On a plasma cutting table, loose steel slats 8 mm thick and 100 mm high stand on edge at 135 mm pitch, fifteen to a module 2,025 mm long. This part holds them upright, with their tops 300 mm above the floor. It runs across the slats and stands on three cross-members 60 mm wide, whose tops are 150 mm above the floor, one at the module's middle and one 877.5 mm to either side. Each slat can press down with 1 kN. Slats warp, collect slag and are changed by hand, and the cutting current passes from them into this part. Modules butt end to end. We need 900 a year.

The slats' undersides lie 50 mm above the cross-members, so the part needs metal below that level and slots above it. It is a laser-cut S235 plate, 10 mm thick and 100 mm high, with slots 50 mm deep, and is welded to the cross-members.

The weakest section is the 50 x 10 mm left under a slot. With 1 kN every 135 mm over spans of 877.5 mm, the moment at the middle support is wL²/8 = 0.71 kN m, or 171 MPa. That is below the 235 MPa yield, but not by enough to thin the plate.

The slots are 9 mm wide, 1 mm more than a slat, so that a slightly warped one still drops in. Their mouths flare by 4 mm a side. The slats stand 50 mm proud, which keeps the arc off the part. At 2,023 mm long it leaves 2 mm to the next module. It stays unpainted for the current.

The model, in FreeCAD:

```python
"""Comb. It runs along y; z = 0 is its underside, on the cross-members, 150 mm above the floor."""

import FreeCAD as App
import Part
from FreeCAD import Vector


def row(count, pitch, middle=0):
    return [middle + (k - (count - 1) / 2) * pitch for k in range(count)]


TABLE_H = 300
SLAT_H = 100
SLAT_PITCH = 135
MODULE_SLATS = 15
MODULE_L = MODULE_SLATS * SLAT_PITCH
SLAT_YS = row(MODULE_SLATS, SLAT_PITCH)
BEARER_H = 100
BEARER_Z = 50
COMB_T = 10
COMB_H = 100
COMB_SLOT = 9

seat = TABLE_H - SLAT_H - BEARER_Z - BEARER_H
corners = [(-COMB_SLOT / 2, seat), (COMB_SLOT / 2, seat), (COMB_SLOT / 2, COMB_H - 4), (COMB_SLOT / 2 + 4, COMB_H), (-COMB_SLOT / 2 - 4, COMB_H), (-COMB_SLOT / 2, COMB_H - 4)]
points = [Vector(-COMB_T / 2, y, z) for y, z in corners]
slot = Part.Face(Part.makePolygon([*points, points[0]])).extrude(Vector(COMB_T, 0, 0))
slots = [slot.translated(Vector(0, y, 0)) for y in SLAT_YS]

comb = Part.makeBox(COMB_T, MODULE_L - 2, COMB_H, Vector(-COMB_T / 2, -(MODULE_L / 2 - 1), 0))
comb = comb.cut(slots)

result = comb
Part.show(result)
```
